Design the floor of an extracted enclosure that holds gas equipment. It closes an opening 630 mm wide and 600 mm deep between welded steel frame tubes, and joins their flat inner faces just under the 3 mm rounding of their top edges. An upright equipment panel stands on it, held by two M6 screws driven from above; measured from the opening's front left corner they are at x 100 and x 320 mm, both at y 242 mm. Two more screws hold the panel's top to the deck that closes the enclosure above. Once the machine stands, the floor's underside is only 125 mm above the ground and hard to reach. Panel and equipment weigh up to 200 N. Thirty a year are needed, coated together with the frame.

A flat sheet that fills the opening is enough, since the frame stiffens all four edges. It is 628 x 598 x 2 mm, laser-cut from S235 so that it can be stitch-welded to the tubes and coated with them. A welded frame can easily come out 1 mm tight, and a sheet of the full 630 x 600 mm wouldn't drop into it. This one leaves 1 mm a side for the welds to bridge, or half of that in such a tight frame.

If the whole 200 N stood at the centre, with the edges held by their welds, the sheet would sag by about 0.0056 x 200 x 600² / 154,000 = 2.6 mm. The real load is spread along the panel's foot, so 2 mm will do without folds or ribs.

Two millimetres is too thin for a good M6 thread, and a loose nut would be hard to hold below. The two holes are therefore 8.7 mm, for self-clinching M6 nuts pressed in from the underside.

The model, in CadQuery:

```python
"""Bay floor, about the middle of its upper face: x to the right, y to the rear, z up.
The constants count from the machine's left and front faces, 40 mm outside the opening."""

import cadquery as cq

CLINCH = {4: (5.4, 7.9, 2), 6: (8.7, 11, 4)}  # self-clinching nuts: hole, diameter, height
DEPTH = 680
TUBE = 40
PLATE = 2
TOWER_X = 670
BAY_W = TOWER_X - TUBE
SIDE_W = DEPTH - 2 * TUBE
WELD_GAP = 1  # a side, so that the sheet drops into a tight frame
BAY_MID = TUBE + BAY_W / 2
MID_Y = DEPTH / 2
INLET_Y = -113
BLOCK_BACK = 20
REFLECTOR_GAP, REFLECTOR_T = 6, 1
GAS_Y = MID_Y + INLET_Y
GAS_PANEL_Y = GAS_Y + BLOCK_BACK + 2 * REFLECTOR_GAP + REFLECTOR_T
GAS_FOOT_HOLE = 22
GAS_FOOT_XS = (140, 360)


result = (
    cq.Workplane("XY")
    .rect(BAY_W - 2 * WELD_GAP, SIDE_W - 2 * WELD_GAP)
    .extrude(-PLATE)
    .edges("|Z")
    .fillet(PLATE)
    .faces(">Z")
    .workplane(origin=(0, 0, 0))
    .pushPoints([(x - BAY_MID, GAS_PANEL_Y + GAS_FOOT_HOLE - MID_Y) for x in GAS_FOOT_XS])
    .hole(CLINCH[6][0])
)
```
